- Drives a roll former's main chain from its gear motor.
- Motor shaft: 50 mm in diameter, 100 mm long from its shoulder (the datum), with a key 14 x 9 x 70 lying from 7 to 77 mm.
- Torque 1,250 N m at 54 rpm, 1,550 N m at peak, in both directions.
- Chain: ISO 606 24B-1, pitch 38.1 mm, 48 links, its middle 48 mm from the datum. It turns a 24-tooth wheel, which must run at 38.25 rpm.
- A fixed guard sheet stands between 6 and 8 mm from the datum. The sprocket passes through its upright slot, 84 mm wide, and moves down in it by up to 40 mm as the chain is tightened. Keep 7 mm clear of the slot's sides.
- Room beyond the sheet: 130 mm round the axis, out to 150 mm.
- Dusty air; chain oiled weekly.
- 40 a year.

The speeds fix the teeth: 24 x 38.25 / 54 = 17. As 17 and 48 have no common factor, each tooth meets every link in turn and wear is spread. The pitch circle is 207 mm, so rated torque pulls the chain with 1,250 / 0.1037 = 12.1 kN.

The tooth ring is 24.1 mm wide and sits 48 mm from the shaft's shoulder, in line with the driven wheel. The hub is 90 mm in diameter and 98 mm long, which covers the whole key.

A 90 mm hub would not pass the 84 mm slot. The first 16 mm are therefore turned down to a 70 mm nose, which clears the slot by 7 mm a side and still leaves about 5.4 mm of steel outside the keyway's corners.

An M10 set screw, 80 mm out and opposite the key, stops the sprocket from creeping along the shaft.

It is turned from C45, with milled teeth and a broached keyway, then hardened because the chain's rollers wear the teeth. The finish is blackened.

CAD program (CadQuery, mm):

```python
"""Motor sprocket."""

import math
import cadquery as cq

LEAD_IN = 1
MOTOR_KEY = (14, 9, 70, 5.5, 3.8)
KEYWAY_R = 0.5
MAIN_CHAIN = dict(pitch=38.1, roller=25.4, inner=25.4, link=37.9, outer=48, pin=14.63, width=53.4, plate=33.4, tooth=24.1)  # ISO 606 24B-1, 160 kN
MOTOR_TEETH = 17
MAIN_X = -372
RING_FILLET = 2.5
MOTOR_HUB, MOTOR_HUB_L, MOTOR_NOSE, MOTOR_SET_SCREW, MOTOR_SET_Z = 90, 98, (70, 16), 10, 80  # the nose passes the drive guard's back
GEARBOX_X = -218
GEARBOX_W = 200
GEARBOX_SHAFT = (50, 100)


def pitch_radius(chain, teeth):
    return chain["pitch"] / 2 / math.sin(math.pi / teeth)


def tooth_gap(chain, teeth):
    """The gap toward +x: where the roller's seat meets the flank, the radius of its floor, and the flank's end."""
    radius, seat, spread = pitch_radius(chain, teeth), 0.505 * chain["roller"] + 0.1, math.radians(65 - 45 / teeth)
    start = cq.Vector(radius - seat * math.cos(spread), seat * math.sin(spread))
    return start, radius - seat, start + cq.Vector(math.sin(spread), math.cos(spread)) * (0.42 * chain["pitch"])


GEARBOX_SHOULDER = GEARBOX_X - GEARBOX_W / 2 - 6

d, (nose_d, nose_l) = GEARBOX_SHAFT[0], MOTOR_NOSE
bore_r, nose_r, hub_r = d / 2, nose_d / 2, MOTOR_HUB / 2
z = GEARBOX_SHOULDER - MAIN_X
tip, half = round(pitch_radius(MAIN_CHAIN, MOTOR_TEETH) + 0.22 * MAIN_CHAIN["pitch"]), MAIN_CHAIN["tooth"] / 2
root, taper = tip - 0.5 * MAIN_CHAIN["pitch"], 0.1 * MAIN_CHAIN["pitch"]

# Nose, hub, toothed disc and bore in one turned profile
sprocket = (
    cq.Workplane("XZ")
    .moveTo(bore_r + LEAD_IN, 0)
    .lineTo(nose_r, 0)
    .lineTo(nose_r, nose_l - RING_FILLET)
    .tangentArcPoint((RING_FILLET, RING_FILLET))
    .lineTo(hub_r, nose_l)
    .lineTo(hub_r, z - half - RING_FILLET)
    .tangentArcPoint((RING_FILLET, RING_FILLET))
    .lineTo(root, z - half)
    .lineTo(tip, z - half + taper)
    .lineTo(tip, z + half - taper)
    .lineTo(root, z + half)
    .lineTo(hub_r + RING_FILLET, z + half)
    .tangentArcPoint((-RING_FILLET, RING_FILLET))
    .lineTo(hub_r, MOTOR_HUB_L - LEAD_IN)
    .lineTo(hub_r - LEAD_IN, MOTOR_HUB_L)
    .lineTo(bore_r + LEAD_IN, MOTOR_HUB_L)
    .lineTo(bore_r, MOTOR_HUB_L - LEAD_IN)
    .lineTo(bore_r, LEAD_IN)
    .close()
    .revolve(360, (0, 0, 0), (0, 1, 0))
)

# Tooth gaps
start, floor, end = tooth_gap(MAIN_CHAIN, MOTOR_TEETH)
gap = (
    cq.Workplane("XY", origin=(0, 0, z - half))
    .moveTo(start.x, start.y)
    .threePointArc((floor, 0), (start.x, -start.y))
    .lineTo(end.x, -end.y)
    .lineTo(tip + 3, 0)
    .lineTo(end.x, end.y)
    .close()
    .extrude(2 * half)
)
gaps = cq.Workplane("XY").polarArray(0, 0, 360, MOTOR_TEETH).eachpoint(lambda loc: gap.val().moved(loc))
sprocket = sprocket.cut(gaps)

# Keyway
keyway = (
    cq.Workplane("XY")
    .box(bore_r + MOTOR_KEY[4], MOTOR_KEY[0], MOTOR_HUB_L, centered=(False, True, False))
    .edges("|Z and >X")
    .fillet(KEYWAY_R)
)
sprocket = sprocket.cut(keyway)

# Set screw
set_screw = cq.Workplane("YZ", origin=(0, 0, MOTOR_SET_Z)).circle(MOTOR_SET_SCREW / 2).extrude(-d)
result = sprocket.cut(set_screw)
```
